Pressed down by a thumb, this part frees the dust drawer of a robot vacuum cleaner; let go, it must hold the drawer shut against a 40 N pull, and it must catch by itself when the drawer is pushed in. Measured from the robot's centre and from the floor, it catches behind a fixed band of 142.2 mm inner radius whose lower edge is at 57 mm height. It moves in a pocket of the drawer 41 mm wide, from 133.3 to 139.5 mm behind the centre, under a cover at 51.2 mm with a 34.6 mm gap, and shows through a 34.6 mm slot whose bottom is at 22 mm, in a wall of 144.8 mm radius. The pocket has this size at the cover; from there its walls close in by 0.6° each, down to a floor at 12.6 mm. A 5 mm spring, 138.2 mm behind the centre, pushes up with 3 N at 34 mm height. Dust and splashes reach it; the yearly need is 50,000.

Two hooks rise 2 mm behind the band, and the latch sinks 3 mm, so they clear it by 1 mm. Their tops slope at 21°, and the band presses them down as the drawer goes in.

The hooks stand on cheeks 2.4 mm thick and 8.6 mm deep. A 40 N pull puts 20 N on each, about 7 mm above the guides, which bends them with only 5 MPa. Acetal is chosen because it slides in the pocket without grease, even when dusty.

The cheeks and the flanges beside them run in the pocket with 0.1 mm of play at front and back. The flanges reach wider than the gap in the cover, which stops the latch on its way up. Its lower edge, at 25 mm, meets the bottom of the slot after 3 mm. Three grooves in the face give the thumb a hold. Ribs under the spring's seat keep the coils in place.

The model, in build123d:

```python
"""Bin latch. Pressed down, its two hooks leave the shell's rear band."""

import math
from build123d import *

DRAFT = 0.6  # degrees, on faces along a mould's pull
HEIGHT = 70
BIN_R = 144.8
BIN_TOP = 56.5
TANK_Z = 51.2
LATCH_W = 34
LATCH_Z = 25
LATCH_SEAT = 34
LATCH_FOOT = 16
LATCH_CHEEK = 2.4
LATCH_POCKET_X, LATCH_POCKET_Y, LATCH_PLAY, LATCH_INNER_Y = 20.5, (-139.5, -133.3), 0.1, -142.2
HOOK_R, HOOK_NOSE_Y, HOOK_TOP, HOOK_RAMP = 142.1, -140.6, 59, 21
LATCH_SPRING_Y = -138.2
FRONT = Plane(origin=(0, 0, 0), x_dir=(-1, 0, 0), z_dir=(0, 1, 0))  # a sketch on it is seen from ahead


def rect(x0, x1, y0, y1, corner=0):
    with BuildSketch() as plan:
        with Locations(((x0 + x1) / 2, (y0 + y1) / 2)):
            Rectangle(abs(x1 - x0), abs(y1 - y0))
        if corner:
            fillet(plan.vertices(), corner)
    return plan.sketch


def discs(diameter, *points):
    with BuildSketch() as plan:
        with Locations(*(points or [(0, 0)])):
            Circle(diameter / 2)
    return plan.sketch


def poly(*points, corner=0):
    area = sum(a[0] * b[1] - b[0] * a[1] for a, b in zip(points, points[1:] + points[:1]))
    with BuildSketch() as plan:
        Polygon(*(points if area > 0 else points[::-1]), align=None)
        if corner:
            fillet(plan.vertices(), corner)
    return plan.sketch


def oblong(a, b, width):
    """A slot between two centres."""
    with BuildSketch() as plan:
        SlotCenterPoint(((a[0] + b[0]) / 2, (a[1] + b[1]) / 2), b, width)
    return plan.sketch


def both(plan):
    """A plan on the right side with its mirror image."""
    return Sketch([*plan.faces(), *plan.mirror(Plane.YZ).faces()])


def drafted(plan, start, end, draft=DRAFT, on=Plane.XY):
    """The plan extruded from start to end, up or down, narrowing on the way by the draft."""
    solids = []
    for face in plan.faces():
        prism = Solid.extrude(Pos(0, 0, start) * face, (0, 0, end - start))
        if draft:
            sides = [f for f in prism.faces() if abs(f.normal_at().Z) < 0.5]
            prism = prism.draft(sides, Plane((0, 0, start), z_dir=(0, 0, end - start)), draft)
        solids.append(on * prism)
    return Part(solids)


def rise(plan, start, end, draft=DRAFT, on=Plane.XY):
    add(drafted(plan, start, end, draft, on))


def sink(plan, start, end, draft=DRAFT, on=Plane.XY):
    add(drafted(plan, start, end, draft, on), mode=Mode.SUBTRACT)


def trim(plan, start, end, draft=0, on=Plane.XY):
    add(drafted(plan, start, end, draft, on), mode=Mode.INTERSECT)


half, top, inner, nose = LATCH_W / 2, BIN_TOP - 0.2, LATCH_INNER_Y, HOOK_NOSE_Y
rear, front = LATCH_POCKET_Y[0] + LATCH_PLAY, LATCH_POCKET_Y[1] - LATCH_PLAY
taper = (TANK_Z - LATCH_FOOT) * math.tan(math.radians(DRAFT))  # the runners follow the pocket's draft
toe = nose + (HOOK_TOP - top) / math.tan(math.radians(HOOK_RAMP))
runner = poly((rear + taper, LATCH_FOOT), (front - taper, LATCH_FOOT), (front, TANK_Z), (rear, TANK_Z))
cheek = runner + poly((inner - 0.5, LATCH_Z), (rear + 1, LATCH_Z), (rear + 1, TANK_Z - 1), (toe, TANK_Z - 1), (toe, top), (nose, HOOK_TOP), (inner - 0.5, HOOK_TOP))
with BuildPart() as latch:
    rise(rect(-half, half, LATCH_Z, top, 1.3), inner, -146, 1, FRONT)
    trim(discs(2 * BIN_R), 0, HEIGHT)
    sink(Sketch() + [oblong((-10, z), (10, z), 2.4) for z in (39, 43.5, 48)], -146, -143.8, 5, FRONT)  # thumb grooves
    # Cheeks with the hooks, flanges, and the spring's seat under the hooks
    add(drafted(both(rect(half - LATCH_CHEEK, half, 0, HEIGHT)), inner, front, DRAFT, FRONT) & drafted(cheek, -half, half, 0, Plane.YZ))
    sink(discs(2 * BIN_R + 2) - discs(2 * HOOK_R), top, HEIGHT, 0)
    add(drafted(both(rect(half - 1, LATCH_POCKET_X - 0.6, 0, HEIGHT)), rear, rear + 2.2, 0, FRONT) & drafted(runner, -LATCH_POCKET_X, LATCH_POCKET_X, 0, Plane.YZ))
    seat = rect(1 - half, half - 1, LATCH_SEAT, LATCH_SEAT + 2) + both(rect(2.9, 4.5, LATCH_SEAT - 6, LATCH_SEAT))
    rise(seat, inner, LATCH_SPRING_Y + 3, DRAFT, FRONT)

result = latch.part
```
